- Anchors a friction stay to the inside of a light sheet door that swings down to open.
- The door's skin is 1 mm steel. Its upper and lower flanges are 200 mm apart inside and 22 mm deep over the skin.
- The stay's M5 pin runs along the door's length, 20 mm behind the skin's inner face and 89 mm above the lower flange.
- The stay holds with 40 N; allow 100 N when the door is forced.
- The pin screw is clamped by a nut, with the stay on one side only.
- The skin must not dent.
- 600 a year.

A bracket on the skin alone would put up to 100 N into a small patch of 1 mm sheet. I carry it over the door's full height instead.

The rib is a flat plate of 2 mm DC01, laser-cut and welded in on edge. It is 200 mm long, so it fills the space between the flanges, and 21 mm deep, so its back edge is level with theirs. On edge, that depth makes it far stiffer than the skin.

The pin's centre lies only 1 mm inside the back edge, so the plate widens there into a rounded ear that reaches 8 mm past the centre. Its hole is 5.2 mm for the M5 screw. The ear's flanks slope back to the straight edge over 10 mm on each side, which avoids a sharp step beside the pin.

CAD program (CadQuery, mm):

```python
"""Door rib. The origin is the pin's centre, halfway through the plate; x points to the skin, and z up with the door shut."""

import cadquery as cq

HALF = 1140  # half the cabinet's width
DOOR_LEG = 22
DOOR_GAP = 3
PIVOT_UP = 10
PIVOT_SILL = 15
UPPER_ZS = (770, 980)
UPPER_T = 1
STAY_FOOT = (1119, 865)
STAY_PLATE_T = 2

face, back = HALF - UPPER_T - STAY_FOOT[0], HALF - DOOR_LEG - STAY_FOOT[0]
low, high = UPPER_ZS[0] + PIVOT_SILL - PIVOT_UP + UPPER_T - STAY_FOOT[1], UPPER_ZS[1] - DOOR_GAP - UPPER_T - STAY_FOOT[1]
points = [(face, low), (face, high), (back, high), (back, 16), (-8, 6), (-8, -6), (back, -16), (back, low)]

rib = (
    cq.Workplane("XZ")
    .polyline(points)
    .close()
    .moveTo(0, 0)
    .circle(5.2 / 2)
    .extrude(STAY_PLATE_T / 2, both=True)
    .edges("|Y")
    .edges("<X or >X")
    .fillet(3)
)

result = rib
```
